A gearbox under a rotor needs a light fairing over its top face, to smooth the air round the mast and hide an oil plug. With that face as datum and the mast as axis, the face is 73 mm across, with two flats 59 mm apart, parallel to the line of the screws, and carries a central boss of 36 mm diameter, 13 mm high. Two tapped M3 holes, 7 mm deep, lie 28 mm either side of the axis. The plug, 12 mm across and 4 mm high, sits at 25.5 mm radius, 45 degrees from the screws. Rotating parts sweep past 16 mm above the face. The fairing carries only air loads and is removed for oil changes; ten are made a year.

With 16 mm under the rotating parts, the fairing is 14 mm high and keeps 2 mm clear. It is a shallow lid printed in PA12, open underneath, so powder falls out and the oil plug has room.

The side starts at the gearbox's own 36.5 mm radius and tapers to 33 mm, which continues the round part of the outline without a ledge. The top is 2.5 mm thick. Its hole leaves 0.4 mm round the boss, so the lid centres on its screws and does not bind.

Two 9 mm posts stand on the metal face and take the clamping load, which the thin top could not. The screw seats are 10 mm up: an M3 x 16 button screw enters the thread by 6 mm, and its head stays below the top. A groove 0.7 mm deep and 1 mm wide runs round the side. The price of the smooth top is that the rotor head and two screws must come off before oil can be filled.

The model, in CadQuery:

```python
"""Pod top. Z is the mast's axis; the gearbox's top face lies at z = 31, and the screws along Y."""

import math
import cadquery as cq

WALL = 2.5
SEAM = 0.4  # gap round a cover
CLEAR = {3: 3.4, 4: 4.5, 5: 5.5}  # clearance holes, ISO 273


def polar(r, angle):
    return r * math.cos(math.radians(angle)), r * math.sin(math.radians(angle))


def circle_of(d, count, start=0):
    return [polar(d / 2, start + k * 360 / count) for k in range(count)]


CASE_Z = (-31, 31)
CASE_TAPER = (20, 36.5)
CASE_NECK = 36
POD_TOP_SCREWS = circle_of(56, 2, 90)
POST_D = 10
HEAD_BORE = 6.4
POD_TOP, POD_RIM = (33, 45), (0.7, 39)  # radius and height of the top; depth of the groove round the side, and height of its upper edge
POD_TOP_SEAT = CASE_Z[1] + 10

(r0, z0), (r1, z1), (step, rim) = (CASE_TAPER[1], CASE_Z[1]), POD_TOP, POD_RIM
side, hole = r0 + (r1 - r0) * (rim - z0) / (z1 - z0), CASE_NECK / 2 + SEAM

posts = (
    cq.Workplane("XY", origin=(0, 0, z0))
    .pushPoints(POD_TOP_SCREWS)
    .circle((POST_D - 1) / 2)
    .extrude(z1 - 1 - z0)
)
pod = (
    cq.Workplane("XZ")
    .polyline([(r0, z0), (side, rim - 1), (side - step, rim - 1), (side - step, rim), (side, rim), (r1, z1 - 1), (r1 - 1, z1), (hole, z1), (hole, z1 - WALL),
               (r1 - WALL, z1 - WALL), (r0 - WALL - step, z0)])
    .close()
    .revolve(360, (0, 0), (0, 1))
    .union(posts)
    .faces(">Z")
    .workplane(origin=(0, 0, z1))
    .pushPoints(POD_TOP_SCREWS)
    .cboreHole(CLEAR[3], HEAD_BORE, z1 - POD_TOP_SEAT)
)

result = pod
```
